Needed: 400 a year of a part that hangs a vertical linear axis on a carriage that runs along a beam. All positions are from a point on the carriage's front face, at half its height and 2.5 mm from its middle toward the beam's motor. The face is 80 mm high and 60 mm wide. That face has four M4 threads, 10 mm deep, 25 mm apart across and 65 mm in height, and two 4 mm dowels on the upright line through that point, 70 mm apart, standing 5 mm proud. The vertical axis has a flat back, 40 mm wide, with two upright slots 20 mm apart that hold M4 nuts, and two 4.02 mm dowel holes 90 mm apart on the centre line. The beam behind is also 80 mm high, and the axis must come off without dismantling the carriage. Load and axis together tip the joint with 12 N m.

Neither side can be screwed straight to the other, since each covers the other's screws. A flat plate between them solves it: first the plate goes on the carriage, from the front, and then the axis goes on the plate, from behind.

For that second set the screws must lie outside the carriage and the beam. They stand 108 mm apart in height, so their heads are 10 mm beyond the 80 mm face, and the plate is 126 mm long and 40 mm wide.

Thickness follows from the screw heads. All eight are sunk 4.2 mm, and 8 mm leaves 3.8 mm under them. Bending is slight: 12 N m / 0.108 m = 111 N on a 21.5 mm arm, about 10 MPa across the screw holes. The plate is milled from 6061-T6, with all screw holes drilled in one set-up. It has a press fit for the axis's dowels and a slip fit for the carriage's.

The model, in build123d:

```python
"""Z adapter. The cross carriage lies on z = 0, the Z profile on top."""

from build123d import *

EDGE = 0.5  # chamfer round both faces
M4_HOLE = 4.5
M4_SINK = 7.5
SINK_DEPTH = 4.2  # for M4 socket heads
DOWEL_TIGHT, DOWEL_SLIP, DOWEL_DRILL = 3.98, 4.02, 3.8  # reamed for a press and for a slip fit; drilled before
DOWEL_DEPTH, DOWEL_ROOM = 5.5, 0.6  # of a blind hole; drilled that much deeper
ADAPTER_DOWELS = (70, 90)  # apart, in the cross carriage and in the Z profile
PROFILE_W = 40
SLOT_PITCH = 20
TOOL_SQUARE = 25
ADAPTER_L, ADAPTER_T, ADAPTER_ROWS = 126, 8, 108
LOW = (Align.CENTER, Align.CENTER, Align.MIN)
HIGH = (Align.CENTER, Align.CENTER, Align.MAX)
SIDES = (-1, 1)
SLOTS = [s * SLOT_PITCH / 2 for s in SIDES]
ADAPTER_TO_PROFILE = [(x, s * ADAPTER_ROWS / 2) for x in SLOTS for s in SIDES]
ADAPTER_TO_CARRIAGE = [(a * TOOL_SQUARE / 2, b * (PROFILE_W + TOOL_SQUARE) / 2) for a in SIDES for b in SIDES]
CARRIAGE_SIDE_DOWELS, PROFILE_SIDE_DOWELS = ([s * apart / 2 for s in SIDES] for apart in ADAPTER_DOWELS)  # along the adapter


def facing(direction, *points):
    """Places on a face that looks in that direction."""
    return [Location(Plane(point, z_dir=direction)) for point in points]


def dowel_hole(diameter):
    """The room of a blind reamed hole, downward from the origin."""
    with BuildPart() as hole:
        Cylinder(diameter / 2, DOWEL_DEPTH, align=HIGH)
        Cylinder(DOWEL_DRILL / 2, DOWEL_DEPTH + DOWEL_ROOM, align=HIGH)
    return hole.part


with BuildPart() as plate:
    Box(PROFILE_W, ADAPTER_L, ADAPTER_T, align=LOW)
    chamfer(plate.edges().group_by(Axis.Z)[0] + plate.edges().group_by(Axis.Z)[-1], EDGE)
    with Locations(*[(x, y, ADAPTER_T) for x, y in ADAPTER_TO_CARRIAGE]):
        CounterBoreHole(M4_HOLE / 2, M4_SINK / 2, SINK_DEPTH)
    with Locations(*facing((0, 0, -1), *[(x, y, 0) for x, y in ADAPTER_TO_PROFILE])):
        CounterBoreHole(M4_HOLE / 2, M4_SINK / 2, SINK_DEPTH)
    with Locations(*[(0, y, ADAPTER_T) for y in PROFILE_SIDE_DOWELS]):
        add(dowel_hole(DOWEL_TIGHT), mode=Mode.SUBTRACT)
    with Locations(*facing((0, 0, -1), *[(0, y, 0) for y in CARRIAGE_SIDE_DOWELS])):
        add(dowel_hole(DOWEL_SLIP), mode=Mode.SUBTRACT)

result = plate.part
```
